On a tracked chair's rear bogie, the belt's pull tries to lift the nose, and this spring supplies 45 N m against it when the bogie is level. The bogie swings 12 degrees each way; nose-up must wind the spring tighter. Measure from the pivot's axis and the track's middle plane, toward the rider's right. A fixed 12 mm peg lies 56.4 mm ahead of the axis and 20.5 mm below it, and reaches 33 mm from the middle plane. A 12 mm bar that swings with the bogie lies 60 mm below the axis and crosses the whole space. The spring surrounds a 40 mm boss with a 45 mm cap on its end. A frame plate ends 18 mm from the middle plane and the rocker begins at 66 mm. Mud gets in. 80 a year.

There are 48 mm between plate and rocker, and a torsion spring round the boss fits into them. It is coiled from 9 mm hard-drawn wire and stress-relieved.

With the bogie level the mean diameter is 58 mm, which leaves 49 mm inside: 2 mm a side over the cap. About 3.5 turns at 9.5 mm pitch take 41.9 mm with the wire. They give roughly 1.8 N m a degree, so 45 N m needs about 25 degrees of wind-up. With the bogie level, the legs touch peg and bar with 1,272 degrees of coil between them. A spring coiled to that shape would give no moment there, so this one is coiled with 25 degrees less, 1,247 from leg to leg, at 59.2 mm mean diameter. The model shows it so, and it is wound up by those 25 degrees when the bar goes in.

At 12 degrees nose-up the moment reaches about 67 N m, and the wire bears 32 x 67,000 / (π x 9³) = 936 MPa before the effect of its curvature. That is high, so fatigue is to be tested.

Both legs leave the coil as tangents, 55 mm long, and pass peg and bar by about 10 mm. The coil is right-handed: from the peg outward to the bar it winds tighter as the nose rises.

The model, in build123d:

```python
"""Right-hand spring, drawn as it is coiled, 25 degrees short of its shape with the bogie level.

The origin lies on the pivot's axis, 25.5 mm to the right of the track's middle plane. x points to the rear, y up and z to the rider's left.
"""

import math
from functools import cache
from build123d import *

COIL_WIRE = 9
COIL_R = 29  # wound up, with the bogie level
COIL_PITCH = 9.5
COIL_TURNS = 3
COIL_SET = 25  # the wind-up that gives 45 N m with the bogie level
COIL_LEG = 55
LEG_INTO, LEG_THIN = 0.4, 0.04  # each leg is drawn this far into the coil, and this much less in radius, so that they fuse cleanly
PEG_D = 12
PEG_R = 60
PEG_ANGLE = 200


def sin(degrees):
    return math.sin(math.radians(degrees))


def cos(degrees):
    return math.cos(math.radians(degrees))


COIL_LEAN = math.degrees(math.acos((COIL_R + (COIL_WIRE + PEG_D) / 2) / PEG_R))
COIL_FROM, COIL_TO = PEG_ANGLE - COIL_LEAN, COIL_LEAN - 90 + COIL_SET
COIL_WRAP = 360 * COIL_TURNS + COIL_FROM - COIL_TO
FREE_R = COIL_R * (1 + COIL_SET / COIL_WRAP)  # the same wire in less coil
COIL_L = COIL_PITCH * COIL_WRAP / 360


def coil_leg(angle, way, z):
    """Root and tip of a leg that leaves the coil at that angle, anticlockwise (way = 1) or clockwise."""
    root = Vector(FREE_R * cos(angle), FREE_R * sin(angle), z)
    return root, root + Vector(-sin(angle), cos(angle)) * way * COIL_LEG


def bogie_spring(rise):
    """Seen from the rider's left, it runs clockwise from the peg to the bar, so that a bogie which turns nose-up winds it tighter."""
    with BuildPart() as spring:
        with BuildLine() as wire:
            add(Helix(COIL_PITCH, COIL_L, FREE_R, direction=(0, 0, rise), lefthand=rise > 0, mode=Mode.PRIVATE).rotate(Axis.Z, COIL_FROM + 90 - 90 * rise))
        coil = wire.edges()[0]
        with BuildSketch(Plane(coil @ 0, z_dir=coil % 0)):
            Circle(COIL_WIRE / 2)
        sweep(path=coil, is_frenet=True)
        for root, tip in (coil_leg(COIL_FROM, 1, 0), coil_leg(COIL_TO, -1, rise * COIL_L)):
            with Locations(Plane(tip, z_dir=root - tip)):
                Cylinder(COIL_WIRE / 2 - LEG_THIN, COIL_LEG + LEG_INTO, align=(Align.CENTER, Align.CENTER, Align.MIN))
    return spring.part


@cache
def make_right_hand_spring():
    return bogie_spring(-1)


result = make_right_hand_spring()
```
